Eight M10 cap screws on a Ø55 circle clamp a cast aluminium wall to a reducer's output in two joints of a robot, and the joint must carry 395 N m by friction alone. Something has to spread the pressure of the Ø16 heads on the soft casting. It lies in a Ø73 pocket, must leave an M10 grease plug on the axis within reach of a key, and stays dry behind a lid; the yearly need is 800.

Friction must hold 395 / 0.0275 = 14.4 kN at the screw circle. With a coefficient of 0.15, each screw needs at least 12 kN. Under a bare head, Ø16 over a Ø11 hole, that is 113 MPa on the casting. Two millimetres of steel spread it to about Ø20 and roughly halve it.

One ring for all eight screws is quicker to place in a deep pocket than loose washers, and it can't turn with a screw. It is laser-cut from 2 mm C45 and zinc-plated.

The outside is Ø72.5, which the pocket locates with 0.25 mm all round. The Ø33.5 opening leaves the plug free. Outside each Ø11 hole 3.25 mm of steel remain.

CAD program (CadQuery, mm):

```python
"""Large clamp ring."""

import cadquery as cq

CLEAR = {2.5: 2.7, 3: 3.4, 4: 4.5, 5: 5.5, 6: 6.6, 8: 9, 10: 11, 12: 13.5}
HEAD_D = {2.5: 4.5, 3: 5.5, 4: 7, 5: 8.5, 6: 10, 8: 13, 10: 16}
CLAMP_T = 2

circle, count, size = 55, 8, 10
wide = HEAD_D[size] + 1.5
thickness = CLAMP_T

result = (
    cq.Workplane("XY")
    .circle((circle + wide) / 2)
    .circle((circle - wide - 4) / 2)
    .polarArray(circle / 2, 180 / count, 360, count)
    .circle(CLEAR[size] / 2)
    .extrude(thickness)
)
```
